Air at up to 10.3 bar acts on a rubber diaphragm, and this part gathers that push, 15.9 kN, into a central rod. Zero is its flat face against the rubber, at rest.

The rubber rolls between this part's edge and a 154 mm bore; the effective area, taken at the mean of the two diameters, must be 154 cm². On the other side stands the rod's head, 36 mm across. Round it sits a return spring, 78 mm inside and 86 mm outside, pushing 133 to 241 N, which must stay central.

Travel ends on two fixed steel heads, 76.5 mm from zero and centred 60.35 mm from the axis, each 19 mm wide radially. The part should land on them after about 57 mm. The rubber must find no hole or sharp edge. The rod's side gets damp, salty air. We need 100,000 a year.

An area of 154 cm² means a mean diameter of 140 mm, so with a 154 mm bore the plate is 126 mm across. It is drawn from 4 mm S355 in one piece, with no hole, and a 10 mm radius where the rubber rolls.

The rim stands 19.3 mm high, so it lands after 76.5 − 19.3 = 57.2 mm. It spans radius 59 to 63, close to the middle of the fixed heads.

The centre is pressed 5 mm toward the rod. The slope stiffens the plate, and its foot ends about 0.7 mm inside the spring, which keeps the coil central. The flat on top is wide enough for the rod's 36 mm head.

Stress is estimated at 210 to 250 MPa in work. Driven onto the stop at 10.3 bar it reaches 320 to 350 MPa, close to yield, and that case needs a test. Zinc plating protects the damp side.

CAD program (FreeCAD, mm):

```python
"""Push plate."""

import math

import FreeCAD as App
import Part
from FreeCAD import Vector

CAP_T, HOUSING_T = 3, 4
HOUSING_H = 58
STUD_HEAD_H = 8
CAP_H = 36
RUBBER_T = 2.5
PLATE_R, PLATE_T, PLATE_BEND = 63, 4, 10
DISH_R, DISH_FLAT_R, DISH_H, DISH_BEND = 37, 20, 5, 5  # stiffens the plate and centres the spring; the diaphragm is moulded to lie in it
STROKE = 57.2
FLOOR_Z = HOUSING_H - HOUSING_T
CUP_Z = CAP_T - CAP_H
PLATE_Z = CUP_Z + RUBBER_T
PLATE_H = FLOOR_Z - STUD_HEAD_H - STROKE - PLATE_Z

# the sloping side of the dish shifts its corners outwards on the inner skin
slope = math.atan2(DISH_H, DISH_R - DISH_FLAT_R)
shift = PLATE_T * math.tan(slope / 2)

# (r, z, bend radius) on each skin
outer = [
    (DISH_FLAT_R, DISH_H, DISH_BEND),
    (DISH_R, 0, DISH_BEND + PLATE_T),
    (PLATE_R, 0, PLATE_BEND),
]
inner = [
    (DISH_FLAT_R + shift, DISH_H + PLATE_T, DISH_BEND + PLATE_T),
    (DISH_R + shift, PLATE_T, DISH_BEND),
    (PLATE_R - PLATE_T, PLATE_T, PLATE_BEND - PLATE_T),
]

corners = (
    [(0, DISH_H, 0)]
    + outer
    + [(PLATE_R, PLATE_H, 0), (PLATE_R - PLATE_T, PLATE_H, 0)]
    + inner[::-1]
    + [(0, DISH_H + PLATE_T, 0)]
)
points = [Vector(r, 0, z) for r, z, bend in corners]

edges = []
last = points[0]
for i in range(1, len(points)):
    corner, bend = points[i], corners[i][2]
    if bend:
        back = (points[i - 1] - corner).normalize()
        ahead = (points[i + 1] - corner).normalize()
        half = back.getAngle(ahead) / 2
        start = corner + back * (bend / math.tan(half))
        end = corner + ahead * (bend / math.tan(half))
        middle = corner + (back + ahead).normalize() * (bend / math.sin(half) - bend)
        edges.append(Part.LineSegment(last, start).toShape())
        edges.append(Part.Arc(start, middle, end).toShape())
        last = end
    else:
        edges.append(Part.LineSegment(last, corner).toShape())
        last = corner
edges.append(Part.LineSegment(last, points[0]).toShape())

section = Part.Face(Part.Wire(edges))

plate = section.revolve(Vector(0, 0, 0), Vector(0, 0, 1), 360)

result = plate
Part.show(result)
```
